This is the wheel centre of a toy stunt car, and its outer face is what a buyer sees first. Take z outward along the axle, origin mid-tyre.

A soft tyre sits on it. Its beads are 3.4 mm wide, centred at z = 9.6 and −9.6, and want seats of radius 18.8 outboard and 26.9 inboard. The outboard bead has two opposite grooves, 3 mm wide, to drive it.

The drive comes through a hexagon from z = −12.5 to 2.5. It is 6.94 mm across flats at its outer end and widens inward by 0.6° a side, to 7.25 mm at z = −12.5. A steel axle reaches inside it as far as z = −5.5. A 2.3 mm screw enters the hexagon's end; its head is 4.4 across and 1.9 high. The wheel must come off with a screwdriver.

A landing presses 130 N on the tyre at z = 0, and the peak torque is 0.08 N m. The pod's fixed sleeve ends at z = −13.5. We build 400,000 a year.

The rim has to hold two beads of different size, take a landing and look like a sports wheel. ABS gives the toughness and the glossy face. The bed between the flanges is an undercut, so two slides form it; the core forms the back and the hexagon.

Flanges 1.6 mm thick stand 1.6 mm above the seats and keep the beads in. Two ribs in the outboard seat drive the tyre.

The hexagon socket is 14 mm deep, from z = −11.5 to 2.5. The landing load at z = 0 therefore falls within its length, and 6 mm of the socket has the steel axle inside. A 1.6 mm floor under the screw's head clamps the wheel.

Five spokes, 2.4 mm thick, join hub and barrel. Each has a small window for looks, which weakens it, so two 1.4 mm ribs pass the window behind and meet in a gusset.

The part in FreeCAD (millimetres):

```python
"""Rim."""

import math
import FreeCAD as App
import Part
from FreeCAD import Vector

DRAFT, RIB_DRAFT, LEAST_DRAFT = 1.0, 0.75, 0.6
PLAY = 0.1
CLEAR_D = 2.5
RECESS_D = 5.0
RIM_HALF, RIM_WALL = 13, 1.6
OUTER_FLANGE_R, INNER_FLANGE_R, OUTER_SEAT_R, INNER_SEAT_R, BEAD_W = 20.4, 28.5, 18.8, 26.9, 3.4
SPOKES, SPOKE_FACE, SPOKE_T, HUB_R = 5, 6.5, 2.4, 8
BEAD_KEY = (3, 0.8)
HEX_AF, HEX_FROM, HEX_TO, HUB_D = 7, -11.5, 2.5, 11.4  # standard 7 mm wheel hexagon, so deep that the steel axle reaches into the hub
SPOKE_WINDOW = (8.6, 12, 1.4)  # radius from, radius to, half width
SPOKE_RIB, SPOKE_RIB_END, SPOKE_RIB_FOOT = 1.4, 19, -5  # two ribs behind each spoke pass its window and meet in its gusset


def rect(x0, x1, y0, y1):
    return [(x0, y0), (x1, y0), (x1, y1), (x0, y1)]


def mirrored(points):
    return [(p[0], -p[1], *p[2:]) for p in points]


def both_sides(half):
    """A closed outline from its half on the +y side."""
    return [*half, *(p for p in mirrored(half)[::-1] if p[1])]


def outline(points, z=0.0, grow=0.0):
    """A closed wire at height z through corners (x, y, radius), moved outward by grow."""
    spots = [Vector(p[0], p[1], z) for p in points]
    hand = math.copysign(1, sum(a.cross(b).z for a, b in zip(spots, spots[1:] + spots[:1])))
    corners = []
    for k, spot in enumerate(spots):
        u = (spot - spots[k - 1]).normalize()
        v = (spots[(k + 1) % len(spots)] - spot).normalize()
        turn = math.atan2(u.cross(v).z, u.dot(v))
        spot = spot + Vector(u.y + v.y, -u.x - v.x, 0) * (hand * grow / (1 + u.dot(v)))
        r = points[k][2] if len(points[k]) > 2 else 0
        r = r and max(r + grow * hand * math.copysign(1, turn), 0.2)
        reach = r * math.tan(abs(turn) / 2)
        mid = spot + (v - u).normalize() * (r / math.cos(turn / 2) - r)
        corners.append((spot - u * reach, mid, spot + v * reach, r))
    edges = []
    for (a, mid, b, r), following in zip(corners, corners[1:] + corners[:1]):
        if r:
            edges.append(Part.Arc(a, mid, b).toShape())
        edges.append(Part.makeLine(b, following[0]))
    return Part.Wire(edges)


def prism(points, z0, z1, draft=DRAFT):
    """The outline at z0, narrowing by the draft on its way to z1."""
    narrowing = abs(z1 - z0) * math.tan(math.radians(draft))
    return Part.makeLoft([outline(points, z0), outline(points, z1, -narrowing)], True, True)


def post(x, y, d, z0, z1, draft=RIB_DRAFT):
    """A round post or hole, d across at z0, narrowing by the draft on its way to z1."""
    h, base, way = abs(z1 - z0), Vector(x, y, z0), Vector(0, 0, z1 - z0)
    if draft:
        return Part.makeCone(d / 2, d / 2 - h * math.tan(math.radians(draft)), h, base, way)
    return Part.makeCylinder(d / 2, h, base, way)


def upright(shape):
    """The shape turned from the XY plane up into the XZ plane."""
    return shape.rotated(Vector(0, 0, 0), Vector(1, 0, 0), 90)


def turned(profile):
    """A solid of revolution about z, from corners (radius, z, corner radius)."""
    solid = Part.Face(upright(outline(profile))).revolve(Vector(0, 0, 0), Vector(0, 0, 1), 360)
    if solid.Volume < 0:
        solid.reverse()
    return solid


def around(shape, count=SPOKES):
    """Copies of the shape, evenly spaced about z."""
    return [shape.rotated(Vector(0, 0, 0), Vector(0, 0, 1), 360 / count * k) for k in range(count)]


def bead_keys(z0, z1):
    (width, high), r = BEAD_KEY, OUTER_SEAT_R
    key = prism([(-width / 2 - 0.3, r - 1), (width / 2 + 0.3, r - 1), (width / 2, r + high - 0.1), (-width / 2, r + high - 0.1)], z0, z1, 0)
    return around(key, 2)


def rim_barrel():
    """The corners of the rim's barrel: its outside from the inner flange to the outer one, and its bore back."""
    flange = RIM_HALF - RIM_WALL
    bead = flange - BEAD_W - 2 * PLAY
    outside = [(INNER_FLANGE_R, -RIM_HALF, 0.5), (INNER_FLANGE_R, -flange), (INNER_SEAT_R, -flange), (INNER_SEAT_R, -bead), (INNER_SEAT_R + 0.8, -bead), (INNER_SEAT_R + 0.8, 1.2 - bead),
               (OUTER_SEAT_R + 0.8, 4), (OUTER_SEAT_R + 0.8, bead), (OUTER_SEAT_R, bead), (OUTER_SEAT_R, flange), (OUTER_FLANGE_R, flange), (OUTER_FLANGE_R, RIM_HALF, 0.6)]
    return outside, [(17.4, RIM_HALF, 0.8), (16.6, SPOKE_FACE), (16.6, SPOKE_FACE - SPOKE_T), (25.2, -bead + 0.6), (25.4, -RIM_HALF, 0.5)]


def make_rim():
    back = SPOKE_FACE - SPOKE_T
    outside, inside = rim_barrel()
    web = [(13, back + 0.5), (17.3, back + 0.5), (26, inside[3][1]), (26, 1.5 - RIM_HALF), (23.6, 1.5 - RIM_HALF), (13, back - 2)]
    gusset = prism(rect(12.5, 27, -0.8, 0.8), back + 1, -RIM_HALF, RIB_DRAFT).common(upright(prism(web, -1, 1, 0)))
    r0, r1, half = SPOKE_WINDOW
    gap, root = half + 0.2, HUB_D / 2 - 1.5
    ribs = prism(both_sides([(root, gap + SPOKE_RIB), (r1 + 0.4, gap + SPOKE_RIB), (SPOKE_RIB_END, 0.5)]), back + 0.5, SPOKE_RIB_FOOT, RIB_DRAFT)
    ribs = ribs.cut(prism(both_sides([(root - 1, gap), (r1 + 0.2, gap), (r1 + 3.2, 0.5)]), back + 0.5, SPOKE_RIB_FOOT - 1, -RIB_DRAFT))
    gusset = gusset.cut(prism(rect(r1, r1 + 3.4, -1, 1), back + 1, SPOKE_RIB_FOOT, 0))

    rim = turned(outside + inside).multiFuse(bead_keys(SPOKE_FACE, RIM_HALF - 1)).removeSplitter()

    spoke = Part.Face(outline([(5, -4.6), (17.2, -2.3), (17.2, 2.3), (5, 4.6)], back)).extrude(Vector(0, 0, SPOKE_T))
    spoke = spoke.cut(Part.makeBox(r1 - r0, 2 * half, SPOKE_T, Vector(r0, -half, back)))
    disc = Part.makeCylinder(HUB_R, SPOKE_T, Vector(0, 0, back))
    rim = rim.fuse(disc.multiFuse(around(spoke)).removeSplitter()).removeSplitter()

    rim = rim.fuse(post(0, 0, HUB_D, back, HEX_FROM, DRAFT)).removeSplitter()
    rim = rim.fuse(post(0, 0, RECESS_D + 2.6, SPOKE_FACE, SPOKE_FACE + 0.8, 15)).removeSplitter()

    # ribs and a gusset behind each spoke
    rim = rim.multiFuse(around(ribs.fuse(gusset).removeSplitter())).removeSplitter()

    # dummy wheel nuts
    nut = post(5.9, 0, 1.8, SPOKE_FACE, SPOKE_FACE + 0.7, 8)
    nut.rotate(Vector(0, 0, 0), Vector(0, 0, 1), 180 / SPOKES)
    rim = rim.multiFuse(around(nut)).removeSplitter()

    corner_r = HEX_AF / 2 / math.cos(math.radians(30))
    hexagon = [(corner_r * math.cos(math.radians(60 * k)), corner_r * math.sin(math.radians(60 * k))) for k in range(6)]
    rim = rim.cut(prism(hexagon, HEX_TO, HEX_FROM, -LEAST_DRAFT))
    rim = rim.cut(post(0, 0, CLEAR_D, HEX_TO, back, 0))
    rim = rim.cut(post(0, 0, RECESS_D - 0.2, back, RIM_HALF, -DRAFT))
    return rim.removeSplitter()


result = make_rim()
Part.show(result)
```
